- Job: on a field robot with adjustable track width, this part takes the push of the adjusting screw into a sliding tube and holds the cables that go to the track.
- Datum: the tube's rear face, at its mid-height. The tube is S355, 90 mm high with 6 mm corners, and runs crosswise.
- Screw: M12, parallel to the tube, 22 mm behind the face and 22 mm above mid-height. Its nut, a DIN 929 weld nut 19 across flats and 10 high with a round pilot of 14.8, is welded to this part's inboard side.
- Cables: a rubber grommet for a 40 mm hole, 43.5 mm over its flange, centred 34 mm behind the face and 17 mm below mid-height.
- Load: 1 kN along the screw, either way.
- Room: stay within the tube's height, since crops pass below.
- Outdoors, wet and muddy.
- 200 a year.

Screw and cables sit close together behind the same tube, so one flat plate standing square to the tube serves both. It is laser cut from 6 mm S355, which welds to the tube and needs no bend or tooling.

The screw pulls 22 mm from the weld: 1,000 × 22 = 22 N m. The root is 81 mm long, but its lowest 5 mm runs past the tube's flat face, over the round corner. Over the other 76 mm the section modulus is 76 × 6² / 6 = 456 mm³, so the stress is 48 MPa. If only half of that length worked it would be 96 MPa.

The screw's hole is 15 mm, because the thread is in the nut and the nut's 14.8 mm pilot sits in the hole. A close clearance hole for M12, 13 mm, is 1.8 mm too small for the pilot, and the nut would not seat. About 13 mm of plate remains between the two holes, and 7 mm round the cable hole. The lower rear corner follows the grommet with a 25 mm radius, and the upper one is cut back on a slope. The root edge stays straight and sharp-cornered for the weld. At its lower end it stands off the tube's round corner by up to 2.7 mm, and the weld has to fill that gap.

CAD program (build123d, mm):

```python
"""Slide eye. x: rearward, y: up, z: along the tube, from the middle of the plate's thickness. The tube's rear face lies at x = 201, its mid-height at y = 435."""

from build123d import *

PILOT_HOLE = 15  # for the 14.8 pilot of the M12 weld nut
BEAM = (50, 100, 4, 8)  # width, height, wall, corner radius
BEAM_Y = 180
EYE_BORE = 40
EYE_Y = 235
EYE_Z = 418
GAUGE_SCREW_Y = 223
GAUGE_SCREW_Z = 457
PLATE_T = 6
SLIDE = (40, 90, 3, 6)
SLIDE_SHIFT = (BEAM[0] - 2 * BEAM[2] - SLIDE[0]) / 2  # the tube (SLIDE) lies against the rear wall of the beam that it slides in (BEAM)


def rounded(points, radius):
    """A polygon with rounded corners; a third number in a point is that corner's own radius."""
    with BuildSketch() as sketch:
        with BuildLine():
            Polyline([p[:2] for p in points], close=True)
        make_face()
        for p in points:
            if r := (p[2] if len(p) > 2 else radius):
                fillet(sketch.vertices().sort_by_distance((*p[:2], 0))[0], r)
    return sketch.sketch


root = BEAM_Y + SLIDE_SHIFT + SLIDE[0] / 2

half, top = EYE_BORE / 2 + 7, GAUGE_SCREW_Z + 15
with BuildPart() as eye:
    with BuildSketch():
        add(rounded([(root, EYE_Z - half, 0), (EYE_Y + half, EYE_Z - half, half - 2), (EYE_Y + half, EYE_Z + half - 10), (GAUGE_SCREW_Y + 12, top), (root, top, 0)], 12))
        with Locations((EYE_Y, EYE_Z)):
            Circle(EYE_BORE / 2, mode=Mode.SUBTRACT)
        with Locations((GAUGE_SCREW_Y, GAUGE_SCREW_Z)):
            Circle(PILOT_HOLE / 2, mode=Mode.SUBTRACT)
    extrude(amount=PLATE_T / 2, both=True)

result = eye.part
```
